The fixed half of a small air slide: two cylinders, bolted to the machine. Datums: front face and plane of the bores.

- Two finished 12.00 mm bores, 21 apart; 13 mm mouths, 10.5 deep in front and 5.5 behind, with 1 mm retaining rings bearing at 3.5.
- Machine face 8.5 above the bores; guide face 9.5 below.
- Machine screws on the centre line at 17.5, 56.5 and 95.5: M5 from above, or M4 from below. 4 mm pins at 17.5 and 56.5, 20 to the port side.
- Guide: M4 screws from above at 10, 30 and 42.5; 3 mm dowels at 24 and 36, offset 3.5 toward and away from the ports.
- Port side: M5 ports at 24.5 and 89, each feeding both bores; two M3 at 6.5, 3.5 above and 4.5 below, for a stop. Other side: 4 mm round switches.

Proof pressure 1.05 MPa; seals slide in the bores. Room: 110 x 55. 4,000 a year.

The outside is the same along the whole length, so I extrude it in 6063-T6, switch grooves included; 4,000 a year pays for the die. The machine and guide faces get 0.5 mm of stock and are skimmed flat and parallel, since everything is located from them. The body is 102 long and 47 wide.

The bores are honed to 12.03 mm, and hard anodising brings them to 12.00 with a surface that seals can run on. The same coat would close the pin holes, drawn at 4.00, to 3.97, and their pins would not go in, so pin holes, dowel holes and threads are plugged before anodising and stay bare. The thinnest wall round the pressurised bores is about 1.8 mm, beside a dowel's pilot hole, and sees 1.05 x 6 / 1.8 = 3.5 MPa. Each mouth narrows over a 20 degree cone, so seals enter uncut. But from either end the piston seals must then pass a port drilling, whose edges in the bores could nick them if left sharp, so these edges are rounded by 0.2 mm before the bores are honed.

From each port a 3 mm drilling runs 30 mm deep, across the near bore and 1.5 mm into the far one. It feeds both and needs no plug. Counterbores 8 mm wide sink the M4 heads on both faces.

The model, in CadQuery:

```python
"""Body."""

import math
import cadquery as cq

HEIGHT = 30
BORE = 12
ROD_Y = 10.5
AXIS_Z = 21.5
COAT_GROWTH = 0.03  # hard anodising closes a bore by this much, so it is cut that much larger
LEAD = 0.3  # lead-in chamfer
RAMP_ANGLE = 20  # lead-in for seals (ISO 3601-2)
SIDES = (-1, 1)
PITCH = {2: 0.4, 2.5: 0.45, 3: 0.5, 4: 0.7, 5: 0.8}
CLEAR = {2: 2.2, 3: 3.4, 4: 4.5}
POINT_ANGLE = 140
BODY_L, BODY_H = 102, 18
PORT_Y, SWITCH_Y = 24, -23
MOUNT_Z = HEIGHT - AXIS_Z
DECK_Z = MOUNT_Z - BODY_H
DECK_BEVEL, LEDGE_W, LEDGE_H, EDGE_BEVEL, DIE_R = 2.5, 3, 1, 0.7, 0.4
HONED_D = BORE + COAT_GROWTH
HUMP_R, VALLEY_W, VALLEY_H, VALLEY_FLOOR = 7.9, 8.6, 2, 6.4
GROOVE_D, GROOVE_MOUTH, GROOVE_Y, GROOVE_ZS = 4.2, 3.2, -20.8, (3.6, -3.6)  # round groove for 4 mm cylinder switches
MOUTH_D, FRONT_MOUTH_L, REAR_MOUTH_L = 13, 10.5, 5.5  # depths
RING_GROOVE_D = 13.6
RING_GROOVE_W = 1.1
RING_SEAT = 3.5
MOUNT_PITCH = 39
MOUNT_XS = [-17.5 - k * MOUNT_PITCH for k in range(3)]  # M5 x 0.8, or M4 bolts from the guide's side
MOUNT_THREAD_L = 10
HEAD_BORE_D, MOUNT_BORE_L, GUIDE_BORE_L = 8, 5, 4.2  # counterbores for ISO 4762 M4
GUIDE_SCREW_XS = (-10, -30, -42.5)
PIN_D, PIN_SLOT_L, PIN_DEPTH, PIN_Y = 4, 5, 4, 20  # 4 H9 hole and slot for ISO 2338 pins; plugged before anodising, like dowel holes and threads
PORT_XS = (-24.5, -89)  # M5 x 0.8 ports: the front one retracts, the rear one extends
PORT_TAP = (4.5, 5.8)  # thread depth, drill depth
PASSAGE_D, PASSAGE_L = 3, 30  # through the near bore into the far one
PASSAGE_EDGE_R = 0.2  # rounds its edges in the bores, which the piston seals pass
BRACKET_X, BRACKET_W, BRACKET_DEPTH, BRACKET_ZS, BRACKET_TAP = -6.5, 9, 0.8, (-4.5, 3.5), (4.5, 5.5)  # M3 seat of the stop
DOWEL_DEPTH = 3.5
DOWELS = ((-24, 3.5), (-36, -3.5))
DOWEL_PILOT_D = 2.8
DOWEL_PILOT_L = 4.1
DOWEL_TIGHT = 2.97


def tap_drill(size):
    return round(size - PITCH[size], 2)


def point_length(d):
    return d / 2 / math.tan(math.radians(POINT_ANGLE / 2))


def ramp_length(large, small):
    """Length of a lead-in between two diameters."""
    return (large - small) / 2 / math.tan(math.radians(RAMP_ANGLE))


def turned(*profile):
    """A solid of revolution about z, from (diameter, z) corners."""
    return cq.Workplane("XZ").polyline([(d / 2, z) for d, z in profile]).close().revolve(360, (0, 0), (0, 1))


def drilled(d, depth):
    """Cutter for a blind hole that ends in the drill's point."""
    return turned((0, 0), (d, 0), (d, -depth), (0, -depth - point_length(d)))


def tapped(size, thread_depth, drill_depth):
    """Cutter for a blind tapped hole."""
    core = tap_drill(size)
    return turned((0, 0), (size, 0), (size, -thread_depth), (core, -thread_depth), (core, -drill_depth), (0, -drill_depth - point_length(core)))


def seat(d, depth, lead=LEAD):
    """Cutter for a flat-bottomed hole with a lead-in."""
    return turned((0, 0), (d + 2 * lead, 0), (d, -lead), (d, -depth), (0, -depth))


def countersink(d, lead=LEAD):
    """Cutter for the chamfer at a hole's mouth."""
    return turned((0, 0), (d + 2 * lead, 0), (0, -d / 2 - lead))


def extrusion():
    """The extruded bar, without its bores."""
    bar = (
        cq.Workplane("YZ")
        .polyline([
            (SWITCH_Y + DECK_BEVEL, DECK_Z), (PORT_Y - LEDGE_W, DECK_Z), (PORT_Y - LEDGE_W + LEDGE_H, DECK_Z + LEDGE_H),
            (PORT_Y - EDGE_BEVEL, DECK_Z + LEDGE_H), (PORT_Y, DECK_Z + LEDGE_H + EDGE_BEVEL), (PORT_Y, MOUNT_Z),
            (SWITCH_Y + EDGE_BEVEL, MOUNT_Z), (SWITCH_Y, MOUNT_Z - EDGE_BEVEL), (SWITCH_Y, DECK_Z + DECK_BEVEL)])
        .close()
        .extrude(-BODY_L)
    )
    # Two valleys part the mounting face into three pads; the bores' walls rise in them
    for s in SIDES:
        valley = (
            cq.Workplane("YZ", origin=(0, s * ROD_Y, MOUNT_Z))
            .polyline([(-VALLEY_W / 2, 0), (-VALLEY_FLOOR / 2, -VALLEY_H), (VALLEY_FLOOR / 2, -VALLEY_H), (VALLEY_W / 2, 0)])
            .close()
            .extrude(-BODY_L)
        )
        bar = bar.cut(valley)
    for s in SIDES:
        bar = bar.union(cq.Workplane("YZ", origin=(0, s * ROD_Y, 0)).circle(HUMP_R).extrude(-BODY_L))
    # Switch grooves
    for z in GROOVE_ZS:
        bar = bar.cut(cq.Workplane("YZ", origin=(0, GROOVE_Y, z)).circle(GROOVE_D / 2).extrude(-BODY_L))
        bar = bar.cut(cq.Workplane("YZ", origin=(0, GROOVE_Y - GROOVE_D / 2, z)).rect(GROOVE_D, GROOVE_MOUTH).extrude(-BODY_L))
    lips = cq.selectors.BoxSelector((-BODY_L, SWITCH_Y - 0.1, -6), (0, SWITCH_Y + 0.1, 6))
    valleys = cq.selectors.BoxSelector((-BODY_L, -18, MOUNT_Z - VALLEY_H), (0, 18, MOUNT_Z - 0.1))
    return bar.edges("|X").edges(lips + valleys).fillet(DIE_R)


def mouth(depth):
    groove = RING_SEAT - RING_GROOVE_W
    return turned(
        (0, 0), (MOUTH_D + 2 * LEAD, 0), (MOUTH_D, -LEAD), (MOUTH_D, -groove), (RING_GROOVE_D, -groove), (RING_GROOVE_D, -RING_SEAT),
        (MOUTH_D, -RING_SEAT), (MOUTH_D, -depth), (0, -depth - ramp_length(MOUTH_D, 0)))


# Turned a quarter, so that the bores' seams lie clear of the port drillings and their rounded edges
bores = (
    cq.Workplane(cq.Plane(origin=(0, 0, 0), xDir=(0, 0, 1), normal=(1, 0, 0)))
    .pushPoints([(0, s * ROD_Y) for s in SIDES])
    .circle(HONED_D / 2)
    .extrude(-BODY_L)
)
body = extrusion().cut(bores)

# Bore mouths: ring groove, and a cone that leads the seals in and stops cover or cap
front_mouth = mouth(FRONT_MOUTH_L).rotate((0, 0, 0), (0, 1, 0), 90)
rear_mouth = mouth(REAR_MOUTH_L).rotate((0, 0, 0), (0, 1, 0), -90)
for s in SIDES:
    body = body.cut(front_mouth.translate((0, s * ROD_Y, 0)))
    body = body.cut(rear_mouth.translate((-BODY_L, s * ROD_Y, 0)))

# Mounting face
body = (
    body.faces(">Z").workplane(origin=(0, 0, MOUNT_Z))
    .pushPoints([(x, 0) for x in MOUNT_XS])
    .cboreHole(tap_drill(5), 5, MOUNT_THREAD_L)
)
for x in MOUNT_XS:
    body = body.cut(countersink(5).translate((x, 0, MOUNT_Z)))
body = (
    body.faces(">Z").workplane(origin=(0, 0, MOUNT_Z))
    .pushPoints([(x, 0) for x in GUIDE_SCREW_XS])
    .cboreHole(CLEAR[4], HEAD_BORE_D, GUIDE_BORE_L)
)
pin_plane = cq.Workplane("XY", origin=(0, PIN_Y, MOUNT_Z))
body = body.cut(pin_plane.center(MOUNT_XS[0], 0).circle(PIN_D / 2).extrude(-PIN_DEPTH))
body = body.cut(pin_plane.center(MOUNT_XS[1], 0).slot2D(PIN_SLOT_L, PIN_D).extrude(-PIN_DEPTH))
body = body.edges(cq.selectors.BoxSelector(
    (MOUNT_XS[1] - PIN_SLOT_L, PIN_Y - PIN_D / 2 - 0.5, MOUNT_Z - 0.1),
    (MOUNT_XS[0] + PIN_D, PIN_Y + PIN_D / 2 + 0.5, MOUNT_Z + 0.1))).chamfer(LEAD)

# Guide face
body = (
    body.faces("<Z").workplane(origin=(0, 0, DECK_Z))
    .pushPoints([(x, 0) for x in MOUNT_XS])
    .hole(HEAD_BORE_D, MOUNT_BORE_L)
)
dowel_pilot = drilled(DOWEL_PILOT_D, DOWEL_PILOT_L).rotate((0, 0, 0), (1, 0, 0), 180)
dowel_seat = seat(DOWEL_TIGHT, DOWEL_DEPTH).rotate((0, 0, 0), (1, 0, 0), 180)
for x, y in DOWELS:
    body = body.cut(dowel_pilot.translate((x, y, DECK_Z)))
    body = body.cut(dowel_seat.translate((x, y, DECK_Z)))

# Port side
port = tapped(5, *PORT_TAP).rotate((0, 0, 0), (1, 0, 0), -90)
for x in PORT_XS:
    body = body.cut(port.translate((x, PORT_Y, 0)))
passages = (
    cq.Workplane("XZ", origin=(0, PORT_Y, 0))
    .pushPoints([(x, 0) for x in PORT_XS])
    .circle(PASSAGE_D / 2)
    .extrude(PASSAGE_L)
)
body = body.cut(passages)
# Where the drillings cross the bores, their edges are the only free curves
body = body.edges("%BSPLINE").fillet(PASSAGE_EDGE_R)
body = body.cut(cq.Workplane("XY", origin=(BRACKET_X, PORT_Y, 0)).box(BRACKET_W, 2 * BRACKET_DEPTH, 2 * BODY_H))
bracket_tap = tapped(3, *BRACKET_TAP).rotate((0, 0, 0), (1, 0, 0), -90)
bracket_sink = countersink(3).rotate((0, 0, 0), (1, 0, 0), -90)
for z in BRACKET_ZS:
    body = body.cut(bracket_tap.translate((BRACKET_X, PORT_Y - BRACKET_DEPTH, z)))
    body = body.cut(bracket_sink.translate((BRACKET_X, PORT_Y - BRACKET_DEPTH, z)))

result = body
```
